Where a glove's pull cords enter the hand's frame they turn by up to 90 degrees over a small roller, with at most 92 N in a braided cord of 0.5 mm, so the roller is pressed with 130 N. It runs on a fixed, hardened 2 mm pin through a bought polymer plain bearing, 3.53 mm outside and 3 mm long, good for 80 MPa. Taking the pin's axis as datum, the nest is 3.4 mm wide and leaves a radius of 3.4 mm, and the cord's middle should run about 3.15 mm out; 360 are needed a year, and a burr would cut the cord.

Load on the bearing settles the width. A roller 3 mm wide takes the bearing's full length, so 130 N press on the 2 mm pin with 130 / (2 × 3) = 22 MPa of the 80 allowed. In the 3.4 mm nest it has 0.2 mm to each side.

The bore is 3.5 mm, which holds the 3.53 mm bearing by a light press. The outside is 6.5 mm. A square groove 0.9 mm wide and 0.4 deep guides the cord and puts its middle at the wanted radius. Under the groove 1.1 mm of metal remains.

Aluminium 6061 is hard enough for a polymer cord and turns cleanly. All faces and the bore are finished in one chucking, so the groove runs true to the bore. The rollers are then tumbled to take off every burr.

The part in build123d (millimetres):

```python
"""Wide roller."""

from build123d import *

ROLLER_D = 6.5
ROLLER_GROOVE = 0.4
PLAIN_HOLE = 3.5
WIDE_ROLLER_W = 3
WIDE_GROOVE_W = 0.9


def area(*corners):
    """A polygon that faces +z, whichever way its corners run."""
    turning = sum(a[0] * b[1] - a[1] * b[0] for a, b in zip(corners, corners[1:] + corners[:1]))
    return Face(Wire.make_polygon(corners if turning > 0 else corners[::-1]))


def turned(*profile):
    """A round piece from its half section (radius, z)."""
    with BuildPart() as part:
        revolve(Plane.XZ * area(*profile), Axis.Z)
    return part.part


def wheel(*half):
    """A round piece that is the same on both sides of z = 0, from the half of its section above."""
    return turned(*half, *((r, -z) for r, z in half[::-1]))


r, side, groove = ROLLER_D / 2, WIDE_ROLLER_W / 2, WIDE_GROOVE_W / 2

result = wheel((PLAIN_HOLE / 2, side), (r, side), (r, groove), (r - ROLLER_GROOVE, groove))
```
